- Gives a classroom robot its grip on vinyl and short carpet.
- Outside diameter 65, fixed by the course software.
- Datum: wheel axis and middle of the tread.
- Rim: seat radius 21.2 between flanges that begin at ±11 and reach 23.6 radius, edges rounded 0.5, outer faces at ±12.8. Humps 0.8 high stand on the seat from 7.1 to 8.5 on each side.
- Bolt heads inboard, 14.6 from the middle of the tread.
- Load 3.9 N; the rim may pass 0.225 N m if the tyre is held by hand. No adhesive.
- Light: the whole robot may weigh 300 g.
- 40,000 a year.

Natural rubber grips smooth floors and stretches over the flanges without damage. A solid ring of this outline would take more than twice the rubber, so the tyre is hollow, with a 2.6 mm wall that leaves 1.6 under the grooves. Whether that wall stands up well at 3.9 N is to be tested.

Two beads, 2.4 wide, sit between hump and flange. Their free radius is 20.6, so the seat stretches them by 3%. A tyre held by hand asks them for 225 / 21.2 = 10.6 N of grip, also to be tested.

The tyre is 25.8 wide and clears the bolt heads by 1.7 mm. Three grooves run round the tread, with 24 slanted grooves on each side of the middle one. It is cured on a loose core inside tread segments, then stripped off the core, which the open middle allows.

The model, in CadQuery:

```python
"""Tyre."""

from math import atan2, cos, pi, radians, sin, tan
import cadquery as cq

TYRE_D = 65
TYRE_ARCS = [(42, 11), (6, 72), (12, 14)]  # radius and sweep of crown, shoulder and sidewall
TYRE_WALL, TYRE_INNER_SHOULDER = 2.6, (2.5, 104)  # hollow; inside, the shoulder's arc leads the full wall round the rim's flange to the bead
TREAD_COUNT, TREAD_DEPTH, TREAD_NOTCH, TREAD_FOOT_R = 24, 0.8, 2.4, 28.6
TREAD_RING_Z, TREAD_RING_W, TREAD_RING_DEPTH, TREAD_SLANT = 6.6, 1.4, 1, 30  # three grooves run round, with chevrons between them
BEAD_W = 2.4
BEAD_GRIP = 0.6
RIM_R, RIM_HALF, RIM_FLANGE, RIM_SEAT_R, FLANGE_RAKE = 23.6, 12.8, 1.8, 21.2, 0.2
FLANGE_EDGE_R = 0.5  # on the flange, and in the tyre's step for it


def track(start, arcs, depth=0):
    """The points of a smooth line of arcs (radius, sweep) to both sides of the tread's middle, or of its parallel so deep inside.

    From the first point on, each pair is the middle and the end of an arc."""
    x, y, angle, last = start, 0, 0, 0
    points = []
    for radius, sweep in arcs:
        x += (last - radius) * cos(radians(angle))
        y += (last - radius) * sin(radians(angle))
        for turn in (angle + sweep / 2, angle + sweep):
            points.append((x + (radius - depth) * cos(radians(turn)), y + (radius - depth) * sin(radians(turn))))
        angle += sweep
        last = radius
    upper = points[1:]  # the crown is one arc, with its middle at z = 0
    return [(px, -py) for px, py in reversed(upper)] + [(start - depth, 0)] + upper


def draw_arcs(sketch, points):
    """Carry on a sketch from the first point through the arcs of a track."""
    for middle, end in zip(points[1::2], points[2::2]):
        sketch = sketch.threePointArc(middle, end)
    return sketch


def tyre_line(depth):
    """The tyre's section from rim to rim, so deep under its surface."""
    return track(TYRE_D / 2, TYRE_ARCS, depth)


crown, sweep = TYRE_ARCS[0]
outside, seat, flange = tyre_line(0), RIM_SEAT_R - BEAD_GRIP, RIM_HALF - RIM_FLANGE
inside = track(TYRE_D / 2 - TYRE_WALL, [(crown - TYRE_WALL, sweep), TYRE_INNER_SHOULDER])
bead = flange - BEAD_W

# the rounded corner of the step for the flange
step_r, step_z = outside[-1][0], flange + FLANGE_RAKE
rake = atan2(FLANGE_RAKE, step_r - seat)
setback = FLANGE_EDGE_R * tan((pi / 2 - rake) / 2)
round_top = (step_r, step_z + setback)
round_foot = (step_r - setback * cos(rake), step_z - setback * sin(rake))

section = draw_arcs(cq.Workplane("XZ").moveTo(*outside[0]), outside)
section = (
    section.lineTo(*round_top)
    .tangentArcPoint(round_foot, relative=False)
    .lineTo(seat, flange)
    .lineTo(seat, bead)
    .lineTo(RIM_R + FLANGE_EDGE_R, bead)
    .lineTo(*inside[-1])
)
section = (
    draw_arcs(section, inside[::-1])
    .lineTo(RIM_R + FLANGE_EDGE_R, -bead)
    .lineTo(seat, -bead)
    .lineTo(seat, -flange)
    .lineTo(round_foot[0], -round_foot[1])
    .tangentArcPoint((round_top[0], -round_top[1]), relative=False)
    .close()
)
tyre = section.revolve(360, (0, 0, 0), (0, 1, 0))

rings = (
    cq.Workplane("XZ")
    .pushPoints([(TYRE_D / 2 - crown + (crown**2 - z**2) ** 0.5, z) for z in (-TREAD_RING_Z, 0, TREAD_RING_Z)])
    .rect(2 * TREAD_RING_DEPTH, TREAD_RING_W)
    .revolve(360, (0, 0, 0), (0, 1, 0))
)

notch = cq.Workplane("XY", origin=(TREAD_FOOT_R, 0, TREAD_RING_Z)).box(
    RIM_HALF, TREAD_NOTCH, RIM_HALF, centered=(False, True, False)
)
lean, w = (TREAD_RING_Z / 2 - 0.2) * tan(radians(TREAD_SLANT)), TREAD_NOTCH / 2
chevron = (
    cq.Workplane("YZ")
    .workplane(offset=TREAD_FOOT_R)
    .polyline([(-lean - w, 0.2), (-lean + w, 0.2), (lean + w, TREAD_RING_Z - 0.2), (lean - w, TREAD_RING_Z - 0.2)])
    .close()
    .extrude(RIM_HALF)
    .rotate((0, 0, 0), (0, 0, 1), 180 / TREAD_COUNT)
)

floor, above = tyre_line(TREAD_DEPTH), tyre_line(-1)
band = draw_arcs(cq.Workplane("XZ").moveTo(*floor[0]), floor).lineTo(*above[-1])
band = (
    draw_arcs(band, above[::-1])
    .close()
    .revolve(180, (0, 0, 0), (0, 1, 0))
    .rotate((0, 0, 0), (0, 0, 1), -90)
)
grooves = notch.union(chevron).mirror("XY", union=True).intersect(band)
tread = (
    cq.Workplane("XY")
    .polarArray(0, 90 / TREAD_COUNT, 360, TREAD_COUNT)
    .eachpoint(lambda loc: grooves.val().moved(loc))
)

result = tyre.cut(rings).cut(tread)
```
